Four panel controls, two key switches, a push button and a cam lock, have to sit in a row on the outside of a robot's rear panel. The panel is a 3 mm shell that bows about 2 mm over the row's length, and it has four 30 mm holes, 40 mm apart. Each control has a 16 mm threaded barrel, an 18 mm collar in front and a nut of 19 mm across flats behind, and both need a flat, parallel seat. Guards turn keys and press the button daily, in rain and sun. It is seen from close by, so it should look finished. We make 50 robots a year.

The controls want a flat face and the panel offers a bowed one, so this plate makes up the difference. Its front is flat and its back follows the panel, less 0.1 mm for adhesive. That makes it about 3 mm thick in the middle and 5 mm at the ends.

An uneven thickness would tilt the nuts. So behind each control I cut the plate back to 3 mm over a 30 mm circle, matching the panel's hole, and the nut passes through the panel and clamps on the plate alone. The barrels get 16.2 mm holes.

At 164 × 40 mm it covers all four openings, with 5 mm left above and below for bonding. A 1 mm chamfer runs round the front. Resin printing gives the shaped back without a tool, and a surface that needs only sanding before paint.

The model, in build123d:

```python
"""Service plate. Gives the rear panel's controls a flat seat."""

import functools
import math
from build123d import *

BASE = dict(
    rings=[
        [(195, 504, 65), (372, 462, 65), (381, 165, 65), (343, -112, 65), (343, -140, 65), (389, -194, 65), (379, -498, 65), (189, -564, 65)],  # under the hem
        [(210, 538, 386), (404, 490, 386), (412, 332, 384), (362, 235, 385), (362, -175, 432), (420, -318, 408), (412, -528, 440), (202, -604, 440)],  # shoulder
        [(180, 452, 448), (335, 408, 438), (364, 308, 422), (318, 245, 452), (310, -240, 540), (345, -335, 492), (335, -440, 498), (166, -490, 506)],  # ridge
        [(120, 312, 554), (222, 262, 559), (246, 202, 565), (260, 82, 577), (250, -98, 595), (226, -188, 604), (176, -258, 611), (82, -298, 615)],  # torso seam
        [(70, 192, 566), (120, 162, 569), (140, 122, 573), (144, 62, 579), (140, -48, 590), (126, -108, 596), (98, -148, 600), (50, -178, 603)],  # ledge
        [(35, 96, 585), (60, 81, 585), (70, 61, 585), (72, 31, 585), (70, -24, 585), (63, -54, 585), (49, -74, 585), (25, -89, 585)],
    ],
    ring_blends=[0, 20, 34, 10, 10, 0],
    column_blends=[220, 130, 10, 14, 14, 18, 110, 200],
)
FOOT_RINGS = [
    [(0, 318, 500), (114, 314, 500), (211, 269, 500), (251, 171, 500), (258, 30, 500), (246, -185, 500), (162, -398, 500), (0, -430, 500)],  # under the seam
    [(0, 244, 690), (95, 240, 690), (180, 205, 690), (222, 130, 690), (246, 30, 690), (228, -85, 690), (138, -172, 690), (0, -182, 690)],  # waist
]
TORSO = dict(
    rings=[
        *FOOT_RINGS,
        [(0, 214, 800), (130, 206, 800), (184, 190, 800), (212, 150, 800), (268, 45, 800), (240, -70, 800), (146, -160, 800), (0, -170, 800)],
        [(0, 224, 852), (135, 215, 852), (186, 202, 852), (210, 164, 852), (274, 42, 852), (246, -76, 852), (150, -166, 852), (0, -176, 852)],  # chin
        [(0, 200, 890), (140, 192, 890), (192, 182, 890), (212, 152, 890), (277, 34, 890), (249, -84, 890), (152, -174, 890), (0, -184, 890)],
        [(0, 62, 1284), (180, 52, 1284), (242, 40, 1284), (260, 18, 1288), (312, -52, 1300), (285, -166, 1304), (173, -260, 1304), (0, -272, 1304)],  # chest
        [(0, 46, 1318), (180, 37, 1318), (240, 26, 1318), (258, 6, 1320), (310, -54, 1323), (284, -166, 1327), (172, -259, 1330), (0, -271, 1330)],  # shoulder
        [(0, 0, 1326), (150, -6, 1325), (208, -14, 1324), (232, -24, 1324), (286, -62, 1325), (266, -160, 1327), (164, -243, 1329), (0, -252, 1329)],
        [(0, -12, 1326), (60, -14, 1326), (90, -36, 1326), (104, -60, 1326), (110, -100, 1326), (102, -160, 1326), (60, -205, 1326), (0, -210, 1326)],  # round the neck
        [(0, -80, 1326), (12, -81, 1326), (19, -85, 1326), (24, -92, 1326), (26, -104, 1326), (24, -118, 1326), (14, -129, 1326), (0, -130, 1326)],
    ],
    ring_blends=[0, 70, 36, 16, 18, 12, 14, 14, 10, 0],
    column_blends=[60, 60, 60, 60, 70, 70, 80, 80],
)
FOOT = dict(
    rings=[
        *FOOT_RINGS,
        [(0, 182, 742), (26, 180, 742), (48, 164, 742), (60, 140, 742), (62, 108, 742), (50, 78, 742), (26, 56, 742), (0, 54, 742)],  # round the lidar
        [(0, 142, 742), (9, 141, 742), (16, 135, 742), (20, 127, 742), (21, 117, 742), (17, 107, 742), (9, 100, 742), (0, 99, 742)],
    ],
    ring_blends=[0, 8, 8, 0],
    column_blends=TORSO["column_blends"],
)
HEAD_TUB = dict(
    rings=[
        [(0, -92, 1372), (12, -92, 1372), (13, -106, 1372), (10, -117, 1372), (0, -118, 1372)],
        [(0, 85, 1372), (170, 85, 1372), (170, -120, 1372), (140, -225, 1372), (0, -232, 1372)],
        [(0, 110, 1372), (205, 110, 1372), (205, -130, 1376), (180, -264, 1385), (0, -274, 1385)],
        [(0, 115, 1450), (220, 115, 1450), (215, -135, 1450), (190, -281, 1450), (0, -292, 1450)],
    ],
    ring_blends=[0, 12, 10, 0],
    column_blends=[20, 20, 110, 70, 90],
)
HEAD_CAP = dict(  # its walls lean in by a degree and a half to leave the tool
    rings=[
        [(0, 115, 1420), (213, 115, 1420), (213, -134, 1420), (188, -278, 1420), (0, -289, 1420)],
        [(0, 113, 1532), (210, 113, 1532), (210, -133, 1530), (186, -276, 1524), (0, -286, 1524)],
        [(0, 80, 1541), (120, 80, 1540), (120, -120, 1540), (105, -205, 1535), (0, -212, 1535)],
        [(0, -60, 1542), (20, -60, 1542), (20, -90, 1542), (18, -110, 1542), (0, -112, 1542)],
    ],
    ring_blends=[0, 10, 50, 0],
    column_blends=[20, 20, 110, 70, 90],
    roofed=True,
)
CAGES = dict(base=BASE, torso=TORSO, foot=FOOT, tub=HEAD_TUB, cap=HEAD_CAP)
WALL = 3  # formed shells
BOND, PANEL_BOND = 0.1, 0.14  # the least glue line behind the plate, and what its face stands off the panel's middle beyond WALL; the adhesive fills up to 3 where a shell has thinned
FAR = 700  # beyond any panel
SERVICE, SERVICE_Z, SERVICE_HOLE = (164, 40), 235, 30
CONTROLS = {"power key": -60, "reset": -20, "brake release": 20, "panel lock": 60}  # x on the service plate
SOS_BARREL = 16


def spans(lines, blends, closed):
    """A chain of cage lines as straights and rounded corners: three (line, next line, share of the way) each."""
    n, out, shares = len(lines), [], []
    steps = [(k, (k + 1) % n) for k in range(n if closed else n - 1)]
    for a, b in steps:
        length = sum((p - q).length for p, q in zip(lines[a], lines[b])) / len(lines[a])
        room = length if length > 1.15 * (blends[a] + blends[b]) else blends[a] + blends[b]
        shares.append((blends[a] / room, 1 - blends[b] / room))
    for k, ((a, b), (start, end)) in enumerate(zip(steps, shares)):
        if closed or k:
            out.append([(*steps[k - 1], shares[k - 1][1]), (a, b, 0), (a, b, start)])
        if end - start > 1e-6:
            out.append([(a, b, start), (a, b, (start + end) / 2), (a, b, end)])
    return out


@functools.cache
def surface(name):
    """A cage's smooth surface as rows of patches: the 4 x 4 Bezier poles of each, and those of its inward normal."""
    cage, thirds = CAGES[name], (0, 1 / 3, 2 / 3, 1)
    sides = [k for k, p in enumerate(cage["rings"][0]) if p[0]][::-1]
    rings = [[Vector(p) for p in ring] + [Vector(-ring[k][0], *ring[k][1:]) for k in sides] for ring in cage["rings"]]
    rounds = spans(list(zip(*rings)), cage["column_blends"] + [cage["column_blends"][k] for k in sides], True)

    def between(points, a, b, share):
        return points[a] * (1 - share) + points[b] * share

    def point(p, t):
        return p[0] * (1 - t) ** 2 + p[1] * (2 * t * (1 - t)) + p[2] * t**2

    def slope(p, t):
        return (p[1] - p[0]) * (1 - t) + (p[2] - p[1]) * t

    def poles(p):
        return [p[0], (p[1] * 18 - p[0] * 5 - p[2] * 9 + p[3] * 2) / 6, (p[2] * 18 - p[3] * 5 - p[1] * 9 + p[0] * 2) / 6, p[3]]

    def patch(up, around):
        grid = [[between({k: between(rings[k], *u) for k in v[:2]}, *v) for v in up] for u in around]
        levels = [([point(c, v) for c in grid], [slope(c, v) for c in grid]) for v in thirds]
        points = [[point(ring, u) for u in thirds] for ring, rise in levels]
        normals = [[slope(ring, u).cross(point(rise, u)).normalized() for u in thirds] for ring, rise in levels]
        return [list(zip(*map(poles, zip(*map(poles, net))))) for net in (points, normals)]

    return [[patch(up, around) for around in rounds] for up in spans(rings, cage["ring_blends"], False)]


def patches(name, depth):
    """The surface moved inward by depth; its first and last rings stay level."""
    rows = [[[[p + n * depth for p, n in zip(*line)] for line in zip(*patch)] for patch in row] for row in surface(name)]
    for end in (0, -1):
        level = rows[end][0][end][0].Z
        for net in rows[end]:
            net[end] = [Vector(p.X, p.Y, level) for p in net[end]]
    return rows


def lid(rows, end):
    return Face(Wire([Edge.make_bezier(*net[end]) for net in rows[end]]))


def sewn(nets, lids):
    return Solid(Shell([Face.make_bezier_surface(net) for net in nets] + lids))


@functools.cache
def hull(name, depth=0):
    """The solid that a cage encloses, less depth all round."""
    rows = patches(name, depth)
    return sewn(sum(rows, []), [lid(rows, 0), lid(rows, -1)])


@functools.cache
def spot(name, start, way):
    """The plane that touches a cage's surface where a line from inside leaves it; its x is level."""
    at, normal = max(hull(name).find_intersection_points(Axis(start, way)), key=lambda hit: hit[0].dot(Vector(way)))
    return Plane(at, x_dir=Vector(0, 0, 1).cross(normal), z_dir=normal)


def rounded(points, closed=True, grow=0):
    """A line through points (x, y, corner radius if any), moved to its right by grow."""
    spots, n, corners = [Vector(p[:2]) for p in points], len(points), []
    for k, p in enumerate(spots):
        come = (p - spots[k - 1] if closed or k else spots[1] - p).normalized()
        go = (spots[(k + 1) % n] - p).normalized() if closed or k < n - 1 else come
        turn = math.atan2(come.cross(go).Z, come.dot(go))
        right = (come + go).normalized().cross(Vector(0, 0, 1))
        p += right * (grow / math.cos(turn / 2))
        r = math.copysign(points[k][2], turn) + grow if len(points[k]) > 2 else 0
        back = r * math.tan(turn / 2)
        corners.append((p - come * back, p - right * (r / math.cos(turn / 2) - r), p + go * back) if back > 1e-6 else (p,))
    edges = []
    for k, corner in enumerate(corners):
        if len(corner) > 1:
            edges.append(Edge.make_three_point_arc(*corner))
        if (closed or k < n - 1) and (corners[(k + 1) % n][0] - corner[-1]).length > 1e-6:
            edges.append(Edge.make_line(corner[-1], corners[(k + 1) % n][0]))
    return Wire(edges)


def outline(points, grow=0):
    """The face inside anticlockwise points (x, y, corner radius if any), grown all round."""
    return Face(rounded(points, grow=grow))


def both(points):
    """Points on the right, followed by their mirror images."""
    return [*points, *[(-p[0], *p[1:]) for p in reversed(points) if p[0]]]


def rod(plane, d, start, end):
    return Solid.make_cylinder(d / 2, end - start, plane.offset(start))


def pane(size, radius, grow=0):
    return outline(both([(size[0] / 2, -size[1] / 2, radius), (size[0] / 2, size[1] / 2, radius)]), grow)


def moved(plane, *by):
    return Plane(plane.location * Pos(*by))


def seen_from(plane, shape):
    return plane.location.inverse() * shape


def drill(plane, points, d, start=-FAR, end=FAR):
    """Round holes at points of a plane, in the piece being built."""
    add([rod(moved(plane, *p[:2]), d, start, end) for p in points], mode=Mode.SUBTRACT)


def cut(*solids):
    for solid in solids:
        add(solid, mode=Mode.SUBTRACT)


def service_plane(control=None):
    """The face of the service plate, at its middle or at one of its controls."""
    return moved(spot("base", (0, 0, SERVICE_Z), BEHIND), CONTROLS.get(control, 0), 0, WALL + PANEL_BOND)


BEHIND = (0, -1, 0)

controls = [(x, 0) for x in CONTROLS.values()]
with BuildPart() as plate:
    extrude(pane(SERVICE, 6), -10)
    chamfer(plate.edges().group_by(Axis.Z)[-1], 1)
    cut(seen_from(service_plane(), hull("base", -BOND)))
    drill(Plane.XY, controls, SERVICE_HOLE, end=-WALL)
    drill(Plane.XY, controls, SOS_BARREL + 0.2)

result = plate.part
```
